- Carries a motor flange over a shaft coupling and keeps it in line with a ball screw.
- Datum: screw axis, top plate's face z = 0.
- Bearing cover: 35.99 mm rim, true from z 0.5 to 2.5; its screw heads reach z 6.65.
- Coupling: 25 mm across, z 7.5 to 35.5. Its M3 clamp screws face +y at x 8.25, z 11.5 and x -8.25, z 31.5, and are tightened in place.
- Flange: seats at z 37, bore 31 mm, four M5 screws on a 31 mm square that run on into the top plate.
- A moving bracket, 44.5 mm wide, has its back at x 24 and rises to z 10.
- A sensor's corner stands 29 mm from the axis.
- Torque: 0.6 N m.
- Clean-room air. 300 a year.

Alignment decides the process. The recess that fits the cover and the spigot that fits the flange are turned in one chucking, so one runs true to the other. Notch and holes are milled afterwards. The material is 6061-T6 bar, anodised with the seats masked.

The recess is 36 mm across and 7 mm deep, which clears the cover's screw heads by 0.35 mm. Above it a 28 mm bore leaves 1.5 mm round the coupling. The spigot is 30.99 mm across and 2.5 mm high.

At 55 mm outside, 2.8 mm of wall remains beyond the M5 holes, and the sensor stays clear. The bracket would hit that diameter, so the side is cut flat at x 21.5 up to z 15.5: 2.5 mm clear behind the bracket and 5.5 mm above it. Holes of 7 mm on the +y side let a key reach the clamp screws.

The part in CadQuery (millimetres):

```python
"""Coupling housing."""

import cadquery as cq

M5_CLEAR = 5.5
LEAD_IN = 0.5  # chamfer of bores and pilots
CENTRING_PLAY = 0.01  # comes off the three pilots that bring the motor in line with the screw
CLEAR_H = 90  # between base and top plate
BASE_T = 22
TOP_T = 19
THROAT_X = 21.5
SHOULDER_T = 2
COVER_D = 36
JOURNAL_L = 24.5
COUPLING_L = 28
COUPLING_HUB = 8
CLAMP_X = 8.25
HOUSING_D, HOUSING_H, HOUSING_BORE = 55, 37, 28
HOUSING_RECESS, HOUSING_SPIGOT_D, HOUSING_SPIGOT_L = 7, 31, 2.5
HOUSING_BOLTS = 31  # square pattern
NOTCH_H = 15.5
ACCESS_D = 7  # on the sensor's side only
TOP_Z = BASE_T + CLEAR_H
HOUSING_Z = TOP_Z + TOP_T
BEARING_Z = TOP_Z + SHOULDER_T
COUPLING_Z = BEARING_Z + JOURNAL_L
SIDES = (-1, 1)
CLAMPS = [(CLAMP_X, COUPLING_HUB / 2), (-CLAMP_X, COUPLING_L - COUPLING_HUB / 2)]  # x, z on the coupling
ACCESS_HOLES = [(side * CLAMP_X, COUPLING_Z - HOUSING_Z + z) for side in SIDES for _, z in CLAMPS]  # x, z

housing = (
    cq.Workplane("XY")
    .circle(HOUSING_D / 2)
    .extrude(HOUSING_H)
    .faces(">Z")
    .workplane()
    .circle((HOUSING_SPIGOT_D - CENTRING_PLAY) / 2)
    .extrude(HOUSING_SPIGOT_L)
    .faces(">Z")
    .edges()
    .chamfer(LEAD_IN)
)

# centres on the bearing cover
housing = (
    housing.faces("<Z")
    .workplane()
    .hole(COVER_D, HOUSING_RECESS)
    .faces("<Z")
    .edges(cq.selectors.RadiusNthSelector(0))
    .chamfer(LEAD_IN)
    .faces("<Z")
    .workplane()
    .hole(HOUSING_BORE)
)

# the bracket rises into this notch
notch = (
    cq.Workplane("XY")
    .box(HOUSING_D / 2 - THROAT_X, HOUSING_D, NOTCH_H, centered=(False, True, False))
    .translate((THROAT_X, 0, 0))
)
housing = housing.cut(notch)

screw_holes = (
    cq.Workplane("XY")
    .rarray(HOUSING_BOLTS, HOUSING_BOLTS, 2, 2)
    .circle(M5_CLEAR / 2)
    .extrude(HOUSING_H)
)
housing = housing.cut(screw_holes)

# a key reaches the coupling's screws
access = cq.Workplane("XZ").pushPoints(ACCESS_HOLES).circle(ACCESS_D / 2).extrude(-HOUSING_D / 2)
housing = housing.cut(access)

result = housing
```
